- Closes the top and rear flanks of a 350 mm round floor robot; 200,000 a year. Origin: body axis at the deck's face, y forward, depths downward.
- Chassis: six 2.9 mm screws from below at (±34.3, −162.5), (±140, −62), (±88, 131), 13 deep. Rear wall ends 55 deep.
- A separate band fills the tail below 32 deep; a bumper wraps the front half and gives way 4 to the rear.
- Scanner head, Ø62, turns at the centre. Its cap slides 2 rearward on three Ø4.3 spigots at R37: 90°, 210°, 330°. Two Ø4 springs, 2.2 deep at x = ±36.7, from y = −7 to 5, push it back. A trim ring, Ø83.4 inside, is glued round it.
- Bin well: 152.6 wide, from y = 49.3 to R152.
- Button flange Ø25 at (0, −105); board screws at (±17.5, −105), 6.8 deep.
- Lid magnets Ø6 at (±105, −53), (±97, 112); rear panel screws at (±100, −116), (0, −162).
- A mop gearbox rises underneath on a Ø5 post at (0, −69.5), tip 2.5 deep. It must stop level, 24.5 deep, against 80 N.

This piece is mostly a plate that many others locate on, so I mould it in one shot and keep every seat in the same tool. PC-ABS takes knocks on the exposed rear wall. Deck and wall are 3 mm thick.

- **Gearbox stops:** two blades, at x = ±52, stand 21.5 mm down from the deck's underside. Boxes of ribs, 15.5 mm high, stiffen the deck beside them. At 40 N each, the tip of 9.5 × 1.75 mm carries 2.4 MPa.
- **Post:** a boss with a funnel, 7.6 mm wide at its mouth and 5.2 mm in the bore, finds the post's tip as the top is lowered.
- **Turret cap:** a collar with three slots, 4.85 mm wide, lets the spigots slide to the rear. The rear two slots are 6.6 mm long and stop the cap; the front one opens into the scanner's hole.
- **Lid:** a hollow 48 mm wide at the front edge is meant to give fingertips a hold, but with the bumper as drawn only a fingernail gets in: the lid ends at R160.7 and the bumper's plain lip starts at R165.2, which leaves 4.5 mm. So I ask the bumper's designer, before these parts are made, to dip the lip 9 mm into the hollow, inward of R171 and over 40 mm of the hollow's width, for a gap of 10.3 mm. It then slides over the hollow's floor as it does over the deck. Merely cut back, it would open a slot of 5.9 mm ahead of the deck, and dirt would fall in behind the bumper. The floor's front edge is square, where the deck's is rounded, so I set the floor 9.7 mm below the deck's face. The dipped lip, 2.2 mm thick, reaches 8.7 mm down, and the 1 mm left keeps a bumper that hangs a little low from catching.
- **Tail:** the wall is cut away for the band, and a step inside its edge takes the band's tongue.

The model, in build123d:

```python
"""Top shell, drawn upside down: z runs toward the floor from 20 above the deck's face, and +x is the robot's left."""

import math
from build123d import *

SIDES = (-1, 1)  # right, left
DRAFT = 0.6
WALL = 3
FILLET, THIN_FILLET = WALL / 2, 0.8  # in the inside corners, half of the wall
SHUT_OFF = 6  # the lean of an edge along which a mould's parting climbs
BODY_R = 175
TOP, DECK, DECK_IN = 17.5, 20, 23
BAND_TOP, RIM = 52, 75
FLOOR = 79
SHELL_END = -11
FRONT_CENTRE = (0, -4.5)  # of the faces that the bumper closes up to
DECK_FRONT_R = 169.5
LID_R = 167
TIE_Z = 33  # where chassis and top shell are screwed together
TIES = [(s * x, y) for x, y in ((34.3, -162.5), (140, -62), (88, 131)) for s in SIDES]
LID_MAGNETS = [(s * x, y) for x, y in ((105, -53), (97, 112)) for s in SIDES]
PANEL_SCREWS, PANEL_SEAT = [(-100, -116), (100, -116), (0, -162)], 26.5
LID_GRIP = (48, 157, 29.7)  # the hollow for the fingertips under the lid's front edge: width, rear, bottom; leaves 1 under the bumper's lip, once that is dipped into it
DECK_RIBS = ((26, 74, -115, -92), (-76, -51, -115, -68))  # boxes of ribs round the mop lift's stops
BAND_END, BAND_KNEE = -42, -53
TONGUE_R = 173.2
TURRET_POST_R = 37
TURRET_POSTS = [(TURRET_POST_R * math.cos(math.radians(a)), TURRET_POST_R * math.sin(math.radians(a))) for a in (90, 210, 330)]
TURRET_SPIGOT = 4.4
TURRET_TRAVEL = 2
YOKE_Z = (24.6, 26.6)
TURRET_SPRING_X = 36.7
TURRET_SPRING_Y = (-7, 5)
TRIM_R = (41.7, 47)
SCANNER_HEAD_R = 31
BUTTON = (0, -105)
BUTTON_R = 10.5
BUTTON_BOARD_Z = 26.8
BUTTON_HOLES = [(-17.5, 0), (17.5, 0)]
WELL_HALF = 76.3
WELL_REAR = 49.3
WELL_R = 152
MOP = (68, -90.5)
MOP_LID_Z = 44.5
GUIDE_Y = 21
GUIDE_Z = 22.5
GUIDE_EYES = ((25.5, 29.5), (50.5, 54.5))
SMALL, LARGE = (1.75, 2.5, 5), (2.3, 3.2, 6.2)


def rect(x0, x1, y0, y1, r=0):
    with BuildSketch() as sketch:
        with Locations(((x0 + x1) / 2, (y0 + y1) / 2)):
            Rectangle(abs(x1 - x0), abs(y1 - y0))
        if r:
            fillet(sketch.vertices(), r)
    return sketch.sketch


def oblong(length, width, r=0, at=(0, 0), turn=0):
    return Pos(*at) * Rot(0, 0, turn) * rect(-length / 2, length / 2, -width / 2, width / 2, r)


def disc(r, *centres):
    with BuildSketch() as sketch:
        with Locations(*[tuple(c[:2]) for c in centres or [(0, 0)]]):
            Circle(r)
    return sketch.sketch


def poly(*corners):
    """A polygon; a third number rounds that corner."""
    points = [c[:2] for c in corners]
    turning = sum(a[0] * b[1] - a[1] * b[0] for a, b in zip(points, points[1:] + points[:1]))
    with BuildSketch() as sketch:
        Polygon(*(points if turning > 0 else points[::-1]), align=None)
        for x, y, r in (c for c in corners if len(c) == 3):
            fillet(sketch.vertices().sort_by_distance((x, y, 0))[0], r)
    return sketch.sketch


def slot(length, width, at=(0, 0), turn=0):
    with BuildSketch() as sketch:
        with Locations(at):
            SlotOverall(length, width, rotation=turn)
    return sketch.sketch


def prism(sketch, z0, z1, draft=DRAFT, end=0):
    """The sketch, drawn at z0 and extruded to z1; it narrows by the draft, and end is the radius of its far edge."""
    solids = []
    for face in sketch.faces():
        solid = extrude(face if face.normal_at().Z > 0 else -face, abs(z1 - z0), taper=draft, mode=Mode.PRIVATE).solid()
        if end:
            solid = solid.fillet(end, solid.edges().group_by(Axis.Z)[-1])
        solids.append(Pos(0, 0, z0) * (solid if z1 > z0 else solid.mirror(Plane.XY)))
    return solids


def pad(sketch, z0, z1, draft=DRAFT, on=Plane.XY, mode=Mode.ADD, end=0):
    add([on * solid for solid in prism(sketch, z0, z1, draft, end)], mode=mode)


def pocket(sketch, z0, z1, draft=DRAFT, on=Plane.XY, end=0):
    pad(sketch, z0, z1, draft, on, Mode.SUBTRACT, end)


def inside_corners(builder):
    """The edges in which two faces of the part meet in a sharp inside corner."""
    sides = {}
    for face in builder.part.faces():
        for edge in face.edges():
            sides.setdefault(edge, []).append((face.normal_at(edge @ 0.5), edge % 0.5))
    return ShapeList(edge for edge, ((normal, along), *others) in sides.items() if others and normal.cross(along).dot(others[0][0]) > 0.1)


def roots(builder, z):
    """The inside corners at the height z, where walls stand on a floor."""
    return inside_corners(builder).filter_by_position(Axis.Z, z - 0.01, z + 0.01)


def uprights(builder):
    """The inside corners between two walls."""
    return inside_corners(builder).filter_by(lambda edge: abs((edge % 0.5).Z) > 0.9)


def revolved(*profile):
    """A profile of (r, z) corners, revolved about z."""
    return revolve(Plane.XZ * poly(*profile), Axis.Z, mode=Mode.PRIVATE).solid()


def spin(*profile, at=((0, 0),), mode=Mode.ADD):
    solid = revolved(*profile)
    add([Pos(*place[:2]) * solid for place in at], mode=mode)


def bosses(places, d, root, tip, draft=DRAFT, mode=Mode.ADD):
    """Round bosses, d across at the tip."""
    spin((0, root), (d / 2 + abs(tip - root) * math.tan(math.radians(draft)), root), (d / 2, tip), (0, tip), at=places, mode=mode)


def holes(places, d, mouth, bottom, draft=0):
    bosses(places, d, mouth, bottom, draft, Mode.SUBTRACT)


def ring(r0, r1, z0, z1, at=((0, 0),), mode=Mode.ADD):
    spin((r0, z0), (r1, z0), (r1, z1), (r0, z1), at=at, mode=mode)


def moved(points, by):
    return [(x + by[0], y + by[1]) for x, y in points]


ORIGIN = [(0, 0)]
GUIDE_AT = (0, MOP[1] + GUIDE_Y)
ALONG_Y = Plane((0, 0, 0), x_dir=(1, 0, 0), z_dir=(0, -1, 0))  # a sketch in x and z; its own z is -y


def well_outline(grow=0):
    """The bin well from above."""
    outline = disc(WELL_R + grow) & rect(-WELL_HALF - grow, WELL_HALF + grow, WELL_REAR - grow, BODY_R)
    with BuildSketch() as sketch:
        add(outline)
        fillet(sketch.vertices(), 4 + grow)
    return sketch.sketch


def band_notch(grow=0):
    """What the band takes from the top shell's wall, seen from the side."""
    return poly((-190, BAND_TOP - grow), (BAND_KNEE + grow, BAND_TOP - grow, 7), (BAND_END - 4 + grow, RIM - 3 - grow, 5), (BAND_END + 7, RIM - 2 - grow), (BAND_END + 7.1, FLOOR), (-190, FLOOR))


with BuildPart() as shell:
    # Rear half with its wall
    spin((0, DECK), (LID_R + 0.2, DECK), (LID_R + 0.3, TOP), (BODY_R - 0.6, TOP, 6), (BODY_R, RIM), (BODY_R - WALL, RIM), (BODY_R - WALL - 0.6, 23), (171, 21.2, THIN_FILLET), (169.6, 21.2, THIN_FILLET), (168.6, DECK_IN), (0, DECK_IN))
    pad(rect(-200, 200, -200, SHELL_END), RIM + 1, TOP - 1, mode=Mode.INTERSECT)
    pocket(band_notch(0.1), -180, 180, 0, on=Plane.YZ)
    pocket(disc(TONGUE_R + 0.2) & rect(-190, 190, -190, BAND_KNEE - 6), BAND_TOP, BAND_TOP - 2.2, 0)
    with BuildPart(mode=Mode.SUBTRACT):  # inside a slanted line the wall's ends are drafted the other way, and the parting climbs along it
        pad(rect(-190, 190, SHELL_END - 1.2, 0), RIM, DECK_IN)
        pad(poly(*[(s * x, z) for s in SIDES for x, z in ((171, DECK_IN), (174.2, RIM))[::s]]), 0, 15, 0, on=ALONG_Y, mode=Mode.INTERSECT)

    # Two stops that level the raised mop gearbox, and their ribs
    for x0, x1, y0, y1 in DECK_RIBS:
        with BuildPart():
            pad(rect(x0 - 1.1, x1 + 1.1, y0 - 1.1, y1 + 1.1, 3), DECK_IN, MOP_LID_Z - 6)
            pocket(rect(x0 + 0.9, x1 - 0.9, y0 + 0.9, y1 - 0.9, 1.2), MOP_LID_Z - 6, DECK_IN)
    pad(Sketch([oblong(10, 2.2, 0, (s * 52, MOP[1] - 15)) for s in SIDES]), DECK_IN, MOP_LID_Z)
    fillet(uprights(shell).filter_by_position(Axis.X, -100, 100), THIN_FILLET + 0.1)
    fillet(roots(shell, DECK_IN).filter_by_position(Axis.Y, -130, -50).filter_by(lambda edge: edge.length < 100), THIN_FILLET)

    # Front half, behind the bumper
    with BuildPart():
        spin((0, DECK), (DECK_FRONT_R, DECK, 3.5), (DECK_FRONT_R + 0.15, 32), (DECK_FRONT_R - 2, 32), (DECK_FRONT_R - 2.15, DECK_IN, FILLET), (0, DECK_IN), at=[FRONT_CENTRE])
        pocket(rect(-200, 200, -200, 83), 33, DECK_IN, 3 * SHUT_OFF)
        pocket(rect(-200, 200, -200, SHELL_END - 1), 33, TOP, 0)
    pocket(well_outline(0.1), DECK, DECK_IN, 0)
    width, rear, bottom = LID_GRIP
    pad(rect(-width / 2 - 2, width / 2 + 2, rear - 1.8, 170) & disc(DECK_FRONT_R - 1, FRONT_CENTRE), DECK_IN, bottom + 2)
    pocket(rect(-width / 2, width / 2, rear, 175, 3), TOP, bottom, end=THIN_FILLET)

    # Turret collar, with slots for the cap's spigots and troughs for its springs
    (y0, y1), ways = TURRET_SPRING_Y, moved(TURRET_POSTS, (0, -TURRET_TRAVEL / 2))
    ring(SCANNER_HEAD_R, TRIM_R[0] - 0.2, TOP, DECK)
    spin((34.3, DECK_IN), (39.6, DECK_IN), (39.4, DECK), (34.5, DECK), mode=Mode.SUBTRACT)
    pad(Sketch([oblong(9, 11, 2, way) for way in ways] + [rect(s * 31, s * 41.2, y0 - 2, y1 + 4) for s in SIDES]), DECK, YOKE_Z[0] - 0.2)
    holes(ORIGIN, 2 * SCANNER_HEAD_R + 2, YOKE_Z[0], TOP, DRAFT)
    pocket(Sketch([slot(TURRET_SPIGOT + TURRET_TRAVEL + 0.18, TURRET_SPIGOT + 0.45, way, 90) for way in ways]), YOKE_Z[0], TOP)
    pocket(oblong(TURRET_SPIGOT + 0.5, 6, 0, (0, SCANNER_HEAD_R + 2)), YOKE_Z[0], TOP)
    pocket(Sketch([rect(s * TURRET_SPRING_X - 2.2, s * TURRET_SPRING_X + 2.2, y0 - 0.02, y1 + 2.4) for s in SIDES]), YOKE_Z[0], DECK + 0.1)

    # Bosses and seats under the deck
    bosses(TIES, LARGE[2], DECK_IN, TIE_Z)
    holes(TIES, LARGE[0] - 0.1, TIE_Z, DECK_IN, DRAFT)
    bosses(LID_MAGNETS, 12.5, DECK_IN, 24)
    bosses(LID_MAGNETS, 9, 24, 25.8)
    holes(LID_MAGNETS, 9.4, DECK, 22.2)
    holes(LID_MAGNETS, 6.05, 22.2, 24.2)
    bosses(PANEL_SCREWS, 9, DECK_IN, PANEL_SEAT + 2)
    holes(PANEL_SCREWS, SMALL[2] + 0.4, DECK, PANEL_SEAT, DRAFT)
    holes(PANEL_SCREWS, SMALL[1], PANEL_SEAT, PANEL_SEAT + 2)
    holes([BUTTON], 2 * BUTTON_R + 4.6, DECK, DECK_IN)
    bosses(moved(BUTTON_HOLES, BUTTON), SMALL[2], DECK_IN, BUTTON_BOARD_Z)
    holes(moved(BUTTON_HOLES, BUTTON), SMALL[0], BUTTON_BOARD_Z, DECK)
    # A funnel that finds the mop lift's post
    bosses([GUIDE_AT], 10, DECK_IN, GUIDE_EYES[0][0])
    spin((0, GUIDE_Z - 0.7), (2.6, GUIDE_Z - 0.7), (2.62, GUIDE_EYES[0][0] - 1.2), (3.8, GUIDE_EYES[0][0]), (0, GUIDE_EYES[0][0]), at=[GUIDE_AT], mode=Mode.SUBTRACT)

result = shell.part
```
